- Separates 230 V wires from a removable display module, its ribbon and the low-voltage end of a meter board. A 12 mm finger must not pass when the module is out.
- Datum (mm): case face y 0 (rearward), centreline x 0, middle fixing notch z 0 (up).
- Case walls: 50.8 apart inside, rear edges at y 28, with notches 8.6 long down to y 25 at z -120, 0, 120. A rear channel, 53.6 inside, closes round them.
- Module: side flanges end at y 15, from z -132.4 to 70.4; its plug reaches y 29.8.
- Below z -135.4 an outlet bank closes the case from its face back to y 20. It and the meter board's edge, at y 9.2 to 10.8, stop a finger that reaches over the tray's end walls.
- Meter board: starts at z 78.5; cover it to z 125 at least. The ribbon, 8 wide, crosses at x -6, y 24.
- Three wires, diameter 3.4, run behind at x -15.75, -9.25, -2.75, in front of a film at y 42.3.
- 10,000 a year.

The job calls for an insulating tray that stays put without the module. I mould it in flame-retardant PC-ABS, with a 1.7 mm floor and walls that thin to 1.3 mm at the rim through 0.6 degrees of draft.

It is 266 mm long and 50.2 mm wide, 0.3 mm clear of each case wall. The floor's back lies at y 34.8. That leaves 3.3 mm behind the module's plug for the ribbon, and 7.5 mm for the wires.

Round the module the tray is walled on all four sides, up to y 15.1, where the module's flanges find a seat. A gap about 9 mm wide in the cross wall passes the ribbon but no finger. Beyond it the tray is open at the end, over the meter board.

Six ears, 8 mm long, drop into the notches, and the channel shuts them in, so no screws are needed. Three ribs on the back have 3.4 mm slots that keep the wires in their lanes.

CAD program (CadQuery, mm):

```python
"""Shield. A tray round the back of the display module, the ribbon and the meter board's safe end. The mains wires lie in the ribs behind it.

Drawn lying down: z 0 is the floor's back (y 34.8 in the case), +z points to the rear and +y down. The middle ears are at y 0.
"""

import cadquery as cq

WIDTH = 56
DEPTH = 44
T = 1.2
LAP = 0.2  # between sheets that are screwed together; two coats of powder take 0.12
COVER_W = WIDTH - 2 * (T + LAP)
LINER_T = 0.5
COLUMN = 12.5
DRAFT = 0.6
RAIL_PITCH = 6.5
RAIL_X = {"L": COLUMN + RAIL_PITCH, "N": COLUMN, "E": COLUMN - RAIL_PITCH}
SHIELD_L = 266
SHIELD_W = 50.2
SHIELD_T = 1.7
SHIELD_Y, BAY_L = 34.8, 209.5  # rear of its floor; length of the part that is walled all round
EAR_AT = (-120, 0, 120)
EAR_L = 8
EAR_Y = 25
WIRE_D = 3.4
FEED = -1  # the wires run on the -x side
LANES = {pole: x - RAIL_PITCH / 2 for pole, x in RAIL_X.items()}  # each wire's distance from the centreline
FACE_D = 15
CONTROLLER_HEADER = (-6, 48)


def narrowing(outline, depth, draft):
    """A drafted solid that hangs from an outline on z = 0."""
    return cq.Workplane("XY").placeSketch(outline).extrude(depth, taper=draft).mirror("XY")


def room(length, y_max):
    """The hollow of a room whose lower end is at y_max."""
    outline = cq.Sketch().rect(inside, length).vertices().fillet(0.6)
    return narrowing(outline, depth, -DRAFT).translate((0, y_max - length / 2, -SHIELD_T))


depth, end = SHIELD_Y - FACE_D - 0.1, SHIELD_L / 2
inside, rib_h = SHIELD_W - 2 * SHIELD_T, DEPTH - T - LINER_T - 0.3 - SHIELD_Y

# +y is the lower end
tray = narrowing(cq.Sketch().rect(SHIELD_W, SHIELD_L), depth, DRAFT)
ears = narrowing(
    cq.Sketch().push([(0, at) for at in EAR_AT]).rect(COVER_W - 2 * LAP, EAR_L),
    SHIELD_Y - EAR_Y,
    DRAFT,
)
ribbon_way = narrowing(cq.Sketch().rect(9, 4 * SHIELD_T), depth, -DRAFT)
ribs = (
    cq.Sketch()
    .push([(0, at) for at in EAR_AT])
    .rect(inside - 4, 1.2)
    .reset()
    .push([(FEED * x, at) for at in EAR_AT for x in LANES.values()])
    .rect(WIRE_D, 1.2, mode="s")
    .reset()
)

shield = (
    tray.union(ears)
    .cut(room(BAY_L - 2 * SHIELD_T, end - SHIELD_T))
    .cut(room(SHIELD_L, end - BAY_L))
    .cut(ribbon_way.translate((CONTROLLER_HEADER[0], end - BAY_L, -8)))
    .union(cq.Workplane("XY").placeSketch(ribs).extrude(rib_h, taper=DRAFT))
)

result = shield
```
